Design the screw that locks one sliding post of a walker's forearm rest and houses its index pin. All distances run outward from the post's axis. The post's surface is at 9.5 mm, a fixed M10 × 1.5 thread runs from 12.7 to 29, and a plastic hand knob with a 15.9 mm bore fills 31 to 50. The post slides in a plastic liner in its leg; leg and liner have an 11 mm hole for the screw. The post's wall is 2.5 mm thick, with 6.2 mm holes for the pin.

The pin has a 5.5 mm shank and a 6.5 mm head, 2 mm thick, whose inner face rests at 33; its nose then stands 3.2 mm into the post. It must be able to spring back 3.4 mm. Behind it go a 6 mm coil spring, 9 mm long as fitted, and an M8 × 6 plug. Three turns must draw the pin clear, and the screw's end must press the post tight. Hand torque is 1 N m, and the pin may bring 400 N across the axis. Eight a year, often turned, indoors.

One turned piece can be screw, pin housing and knob core together. Brass C360 cuts cleanly at these thin walls and runs well in a steel thread without grease.

The M10 thread ends at 9.5 mm, on the post's surface, so the end itself clamps. The bore is 5.6 mm up to 33, where it steps to 6.75 mm. That step stops the pin's head, and so pulls the pin out with the screw: three turns give 4.5 mm against 3.2 mm of engagement. The larger bore passes head and spring, and its outer 8 mm are tapped M8 for the plug.

The 400 N acts at the post's wall, about 4.5 mm from the fixed thread. That is 1.8 N m on the 41 mm³ at the thread's root, or 43 MPa. The 7.8 mm relief behind the thread sees only the hand's torque, about 15 MPa.

The 16 mm core is knurled and pressed into the knob with 0.1 mm, so the knob cannot slip. Bore and M8 thread are made from the core's face in a second set-up.

The part in OpenSCAD (millimetres):

```openscad
// Knob spindle. Its end presses the post into its liner; the index pin slides in its bore. The core's knurl is left undrawn.

$fn = 96;

KNOB_L = 19;
KNOB_AT = 31;
KNOB_CORE = 16;
KNOB_FACE = KNOB_AT + KNOB_L;
KNOB_M = 10;
KNOB_RELIEF = 3;
KNOB_NECK = 7.8;
PIN_BORE = 5.6;
PIN_HEAD_AT = 33;
PIN_PLUG_M = 8;
PIN_PLUG_THREAD = 8;
POST_D = 19;
PITCH = [[3, 0.5], [4, 0.7], [5, 0.8], [6, 1], [8, 1.25], [10, 1.5]];
END_CHAMFER = 0.9;
CORE_CHAMFER = 0.5;

seat = POST_D / 2;
neck = KNOB_AT - KNOB_RELIEF;
room = (PIN_PLUG_M - lookup(PIN_PLUG_M, PITCH)) / 2;
tapped = KNOB_FACE - PIN_PLUG_THREAD;

// Half section of a turned piece: [radius, z]
module half_section() {
    polygon([
        [PIN_BORE / 2, seat],
        [KNOB_M / 2 - END_CHAMFER, seat],
        [KNOB_M / 2, seat + END_CHAMFER],
        [KNOB_M / 2, neck],
        [KNOB_NECK / 2, neck],
        [KNOB_NECK / 2, KNOB_AT],
        [KNOB_CORE / 2 - CORE_CHAMFER, KNOB_AT],
        [KNOB_CORE / 2, KNOB_AT + CORE_CHAMFER],
        [KNOB_CORE / 2, KNOB_FACE - CORE_CHAMFER],
        [KNOB_CORE / 2 - CORE_CHAMFER, KNOB_FACE],
        [PIN_PLUG_M / 2, KNOB_FACE],
        [PIN_PLUG_M / 2, tapped],
        [room, tapped],
        [room, PIN_HEAD_AT],
        [PIN_BORE / 2, PIN_HEAD_AT]
    ]);
}

module spindle() {
    rotate_extrude() half_section();
}

spindle();
```
